This is the long member at each side of a removable cutting table that carries steel sheets of up to 700 kg. It rests on five cross tubes of the bed, each tapped M6, at 190, 1005, 1820, 2635 and 3450 mm from the member's front end. Its ends also lie on two more cross tubes, which reach 20 mm under it at the front and 15 mm at the rear. At the same five places a table cross member 60 mm square meets its inner side. A slotted comb 4 mm thick and 3585 mm long stands along its top, 17 mm outside the line of the M6 threads, with its lower edge 60 mm above the cross tubes. The cut sheet must be earthed to the bed through the table. The table must come off with hand tools, among dust and spatter. 600 a year.

The comb's height asks for a member 60 mm tall, so I take square tube of 60 x 60 x 4 in S235, sawn to the comb's 3585 mm. It matches the cross members, which weld flat against its side. Even if half the sheet's weight came down on this side, bending between supports 815 mm apart would stay under 10 MPa.

The screws decide the details. An M6 through the whole tube would be long and would squeeze its walls together. Instead, the screw clamps only the 4 mm floor, through a 6.6 mm hole. Above it, a 16 mm hole in the top wall lets the 10 mm head and its key in. That hole ends 7 mm short of the comb. But it faces up. Left open, it would let spatter and dust fall onto the screw and fill its 5 mm socket; then no key goes in, and the table doesn't come off. So each of the five holes is closed, once its screw is tight, with a push-in steel cap for a 16 mm hole in a 4 mm wall. The cap's rim is at most 22 mm across, which leaves 4 mm beside the comb for its weld, and a screwdriver levers it out.

The tube is painted with the table, but the screw seats stay bare. Through them the sheet is earthed to the bed.

CAD program (build123d, mm):

```python
"""Table side. y runs from the machine's front face, so the member's front end is at y = 210. z runs from the floor, so its underside is at z = 590. The M6 threads lie on x = 0."""

from dataclasses import dataclass
from functools import cache
from math import radians, sin, tan
from build123d import *

BAY = 815
STATIONS = [400 + k * BAY for k in range(5)]
CROSS_TOP = 590
TABLE_X, TABLE_TUBE, TABLE_WALL, TABLE_Y = 770, 60, 4, (210, 3795)
METRIC = {3: (0.5, 3.4, 5.5, 2.5), 4: (0.7, 4.5, 7, 3), 5: (0.8, 5.5, 8.5, 4), 6: (1, 6.6, 10, 5), 8: (1.25, 9, 13, 6), 10: (1.5, 11, 16, 8)}
CUT = Mode.SUBTRACT
UP = (0, 0, 1)
EAST = (1, 0, 0)
BACK = (0, 1, 0)
WAYS = {"X": Vector(EAST), "Y": Vector(BACK), "Z": Vector(UP)}
PLANES = {"X": Plane.YZ, "Y": Plane.XZ, "Z": Plane.XY}
HANGING = (Align.CENTER, Align.CENTER, Align.MAX)


def about(middle, size):
    return middle - size / 2, middle + size / 2


def both(half):
    return -half, half


def square(u, v, r=0):
    return [(u[0], v[0], r), (u[1], v[0], r), (u[1], v[1], r), (u[0], v[1], r)]


def outline(points):
    """A face through corners (u, v) or (u, v, radius)."""
    spots, ends, edges = [Vector(*p[:2]) for p in points], [], []
    for k, (point, spot) in enumerate(zip(points, spots)):
        if len(point) == 2 or not point[2]:
            ends.append((spot, spot))
            continue
        a, b = (spots[k - 1] - spot).normalized(), (spots[(k + 1) % len(spots)] - spot).normalized()
        r, half = point[2], radians(a.get_angle(b)) / 2
        ends.append((spot + a * (r / tan(half)), spot + (a + b).normalized() * (r / sin(half) - r), spot + b * (r / tan(half))))
    for before, here in zip(ends[-1:] + ends, ends):
        if (here[0] - before[-1]).length > 1e-6:
            edges.append(Edge.make_line(before[-1], here[0]))
        if len(here) == 3:
            edges.append(Edge.make_three_point_arc(*here))
    return Face(Wire(edges))


def prism(axis, span, points, mode=Mode.ADD):
    """Extrudes an outline along an axis. Its corners are (y, z) for X, (x, z) for Y and (x, y) for Z."""
    face = points if isinstance(points, Face) else outline(points)
    extrude(Pos(WAYS[axis] * span[0]) * (PLANES[axis] * face), span[1] - span[0], dir=WAYS[axis], mode=mode)


def rod(axis, span, d, at=(0, 0), mode=Mode.ADD):
    prism(axis, span, Pos(*at) * Face(Wire.make_circle(d / 2)), mode)


def tube(axis, span, w, h, wall, r, at=(0, 0)):
    prism(axis, span, square(about(at[0], w), about(at[1], h), r))
    prism(axis, span, square(about(at[0], w - 2 * wall), about(at[1], h - 2 * wall), r - wall), CUT)


@dataclass(eq=False)
class Screws:
    """A set of like screws, studs or pins. The heads bear at spots and face way; grip is what they pass before the thread."""
    kind: str
    d: int
    length: float
    way: tuple
    spots: list
    grip: float
    body: object = "bed"  # one name, or one for each frame
    frames: tuple = (Location(),)
    sunk: float = 0  # depth of the counterbore
    through: float = 0  # depth of the tapped hole, where it goes right through
    hole: float = 0  # the clearance hole of a bought part that has its own size

    @property
    def name(self):
        return f"{self.kind} {self.d}x{self.length}" if self.kind == "Dowel" else f"{self.kind} M{self.d}x{self.length}"

    def seats(self):
        return [Plane(spot, z_dir=self.way).location for spot in self.spots]

    def threads(self, place=Location(), depth=None):
        """The tapped holes of a bought part that stands at place."""
        ends = [[tuple((place.inverse() * seat * Pos(0, 0, -s)).position) for s in (self.grip, self.grip + (depth or self.through or self.length - self.grip + 2))] for seat in self.seats()]
        return [{"male": False, "d": self.d, "pitch": METRIC[self.d][0], "from": a, "to": b} for a, b in ends]


def sink(screws, start, depth, d, place):
    with Locations(*[place.inverse() * seat * Pos(0, 0, -start) for seat in screws.seats()]):
        Cylinder(d / 2, depth, align=HANGING, mode=CUT)


def clear(*sets, place=Location()):
    """Clearance holes and counterbores, in a piece that stands at place."""
    for screws in sets:
        sink(screws, 0, screws.grip, screws.hole or METRIC[screws.d][1], place)
        if screws.sunk:
            sink(screws, -screws.sunk, screws.sunk, METRIC[screws.d][2] + 1, place)


CAP = "Cap screw"
TABLE_SCREWS = Screws(CAP, 6, 10, UP, [(x, 0, CROSS_TOP + TABLE_WALL) for x in both(TABLE_X)], TABLE_WALL, frames=[Pos(0, y, 0) for y in STATIONS], through=6)
TABLE_SECTION = (TABLE_TUBE, TABLE_TUBE, TABLE_WALL, 8)


@cache
def make_table_side():
    with BuildPart() as side:
        tube("Y", TABLE_Y, *TABLE_SECTION, (0, CROSS_TOP + TABLE_TUBE / 2))
        for at in TABLE_SCREWS.frames:
            clear(TABLE_SCREWS, place=at.inverse() * Pos(TABLE_X, 0, 0))
            rod("Z", (CROSS_TOP + TABLE_TUBE / 2, CROSS_TOP + TABLE_TUBE), 16, (0, at.position.Y), CUT)  # lets the screw and its key in; a push-in steel cap then closes it
    return side.part


result = make_table_side()
```
